- Gives a brittle carbon vacuum pad a thread for a hose elbow.
- Datum: the elbow's axis where it meets the pad's back, 128 mm from the pad's centre.
- Elbow: G1/8 (9.73 × 0.907), thread reaching 5 mm in; its sealing washer, 12 across, needs a flat, hard face.
- Pad: carbon growing 4.5 to 8 ppm/K. The part must end flush with the back. A 5 mm air hole lies on the axis, and an air channel runs 9.2 mm below the back.
- Room: 14 mm toward the pad's centre, where a ring wall stands; 16 mm outward, to the pad's edge.
- Loads: 80 kPa of vacuum; 5 N m from the spanner.
- Cleanroom air, 18 to 28 °C.
- 120 a year.

The thread has to be metal, and the metal should grow little more than carbon. Ferritic stainless 430, at about 10.5 ppm/K, is nearer than 304 at about 17, and it does not rust.

The plate is bonded into a pocket. It is 6 mm thick, which takes the elbow's 5 mm of thread and stays clear of the air channel. It is a rectangle, not a disc, so that it cannot turn in its pocket. At 23 mm radially and 27 across, 5 N m puts only about 1.4 MPa of shear into the glue under its corners, even without help from the side walls. The radial length leaves 2.5 mm to the ring wall and 4.5 mm to the pad's edge.

Milling from bar suits so plain a shape. The corners are R2.5, so a cutter can mill the matching pocket. The hole goes right through to meet the air hole, and the outer edge is broken by 0.3 mm.

CAD program (build123d, mm):

```python
"""Port plate."""

from build123d import *

EDGE_BREAK = 0.3
PLATE_T, PLATE_CORNER = 6, 2.5  # thickness
PORT_PLATE = (23, 27)
PORT_THREAD = 9.73


def plate_outline(size, gap=0):
    with BuildSketch() as outline:
        RectangleRounded(size[0] + 2 * gap, size[1] + 2 * gap, PLATE_CORNER + gap)
    return outline.sketch


size = PORT_PLATE
thread = PORT_THREAD

with BuildPart() as plate:
    extrude(plate_outline(size), -PLATE_T)
    chamfer(plate.edges().group_by(Axis.Z)[-1], EDGE_BREAK)
    Hole(thread / 2)

result = plate.part
```
